A wood-burning fireplace insert weighs 210 kg with its wood and stands on two base members. This is the left one. Distances in mm are outward from the centreline, back from the firebox's front face, and up from the hearth.

- The firebox's side wall (322 to 327 out, 0 to 553 back) is welded on, its lower edge 3 up.
- The jacket's side sheet lies against it at 364.5 out, from 127 back. Four M5 screws hold it, at 159, 288, 417 and 546 back and 11 up, in 9 mm square weld nuts.
- The jacket's bottom sheet slides in on top, its edge 314 out.
- An M12 levelling nut is welded on by a corner at 364.5 out, 497 back, 6 to 16 up.
- A trim panel stands on the front end, reaching 351 out.
- The blower box in front reaches 289 out and must slip past.
- Load: 1,030 N, shared by the front end and the levelling nut.
- 2,000 a year, painted with the firebox.

The rail has to lie under the wall and stand up beside the jacket, so it is an angle: 3 mm mild steel S235, laser cut and bent once. Its base runs from 291 to 364.5 mm out. That leaves 2 mm to the blower box and a 23 mm ledge on which the jacket's bottom sheet slides.

The upright flange is 20 mm high and starts at 127 mm, where the jacket starts. It takes the four screws and, outside, the levelling nut. The 5.5 mm holes end only about 2 mm above the bend, which would pull them oval, so they are drilled after bending.

In front the base goes on as a flat foot, 61 mm wide, to 20 mm ahead of the firebox. It carries the trim panel and moves the front support out under the door. Its corners are rounded to 6 mm. The rail is welded to the firebox and painted with it.

The part in CadQuery (millimetres):

```python
"""Left rail."""

import cadquery as cq

STRAP = 3
SHEET = 1
CLEAR = 5.5
BOX_Y = 558
FOOT_X, FOOT_Y = (291, 352), -20
JACKET_X = 365.5
JACKET_Y = (127, 586)
INNER_X = JACKET_X - SHEET
FLANGE = 20
RAIL_SCREWS = [(159 + 129 * i, 11) for i in range(4)]


def make_right_rail():
    # Bent strap: inside radius STRAP, outside radius 2 * STRAP
    angle = (
        cq.Workplane("XZ", origin=(0, BOX_Y, 0))
        .moveTo(FOOT_X[0], 0)
        .lineTo(INNER_X - 2 * STRAP, 0)
        .tangentArcPoint((INNER_X, 2 * STRAP), relative=False)
        .lineTo(INNER_X, FLANGE)
        .lineTo(INNER_X - STRAP, FLANGE)
        .lineTo(INNER_X - STRAP, 2 * STRAP)
        .tangentArcPoint((INNER_X - 2 * STRAP, STRAP), relative=False)
        .lineTo(FOOT_X[0], STRAP)
        .close()
        .extrude(BOX_Y - JACKET_Y[0])
    )
    foot = (
        cq.Workplane("XY", origin=(FOOT_X[0], FOOT_Y, 0))
        .rect(FOOT_X[1] - FOOT_X[0], BOX_Y - FOOT_Y, centered=False)
        .extrude(STRAP)
        .edges("|Z")
        .fillet(6)
    )
    screws = cq.Workplane("YZ").pushPoints(RAIL_SCREWS).circle(CLEAR / 2).extrude(INNER_X)
    return angle.union(foot).cut(screws)


result = make_right_rail().mirror("YZ")
```
